- Plain bearing for a sliding guide rod in the aluminium block of a pneumatic transfer unit.
- Datum: the floor of a 23 mm counterbore in the block. Below it runs a 21 H7 seat with a 0.3 mm edge chamfer.
- Above the floor, a holder sits at 4 mm. It squeezes a felt ring, 3 mm thick when free, against the bush; the felt should end up 2 to 2.7 mm thick.
- The rod is hard-chromed steel, 12.97 ±0.006 mm. Running play in place: 0.04 to 0.09 mm.
- Radial load: 290 N at rest, 80 N while sliding at up to 520 mm/s.
- Grease arrives from a space beyond the inner end.
- -10 to 60 °C. 6,000 a year.

The bush must stay put in warm aluminium and still give a known play. Phosphor bronze suits a greased chromed rod. Over the 9.5 mm of plain bore, 290 N presses only 290/(13 x 9.5) = 2.3 MPa.

Everything is turned, with seat, flange and bore in one chucking so that they run true. The outside is 21.05 js7, which is 0.02 to 0.06 mm tight in the seat. Pressing closes the bore by an estimated 0.01 to 0.02 mm, so it is turned to 13.04 H7.

A 1.5 mm flange, 22.6 mm across, stops on the counterbore's floor and leaves the felt 2.5 mm. The inner end tapers at 15° over 1.2 mm to start the press straight. A 1.5 mm wide groove, 14 mm in diameter, holds grease halfway along the 12 mm length.

The part in CadQuery (millimetres):

```python
"""Guide bush."""

import math
import cadquery as cq

PRESS = 0.05  # nominal interference of the bush in its seat
GUIDE_D = 13
GUIDE_GROUND, CHROME = GUIDE_D - 0.05, 0.01  # 13 f7 once chromed
GUIDE_PLAY = 0.05
BUSH_CLOSE = 0.02  # by which the press closes a guide bush
END_CHAMFER = 0.5
BUSH_D, BUSH_L, BUSH_FLANGE_D, BUSH_FLANGE_T = 21, 12, 22.6, 1.5
BUSH_LEAD, BUSH_LEAD_ANGLE = 1.2, 15
GREASE_GROOVE_D, GREASE_GROOVE_W = 14, 1.5
BUSH_BORE = GUIDE_GROUND + 2 * CHROME + GUIDE_PLAY + BUSH_CLOSE


def half_section(*points):
    """The half section of a round piece, from (diameter, z) corners."""
    return cq.Workplane("XZ").polyline([(d / 2, z) for d, z in points]).close()


def ring_groove(root, z, width, outer):
    section = half_section((root, z), (outer, z), (outer, z + width), (root, z + width))
    return section.revolve(360, (0, 0, 0), (0, 1, 0))


BUSH_END = BUSH_FLANGE_T - BUSH_L
BUSH_OUTSIDE = [(BUSH_D + PRESS - 2 * BUSH_LEAD * math.tan(math.radians(BUSH_LEAD_ANGLE)), BUSH_END), (BUSH_D + PRESS, BUSH_END + BUSH_LEAD), (BUSH_D + PRESS, 0),
                (BUSH_FLANGE_D, 0), (BUSH_FLANGE_D, BUSH_FLANGE_T)]
BUSH_INSIDE = [(BUSH_BORE + 2 * END_CHAMFER, BUSH_END), (BUSH_BORE, BUSH_END + END_CHAMFER), (BUSH_BORE, BUSH_FLANGE_T - END_CHAMFER), (BUSH_BORE + 2 * END_CHAMFER, BUSH_FLANGE_T)]
GREASE_GROOVE = (GREASE_GROOVE_D, BUSH_END + (BUSH_L - GREASE_GROOVE_W) / 2, GREASE_GROOVE_W)

bush = (
    half_section(*BUSH_OUTSIDE, *reversed(BUSH_INSIDE))
    .revolve(360, (0, 0, 0), (0, 1, 0))
    .cut(ring_groove(*GREASE_GROOVE, GUIDE_D))
)

result = bush
```
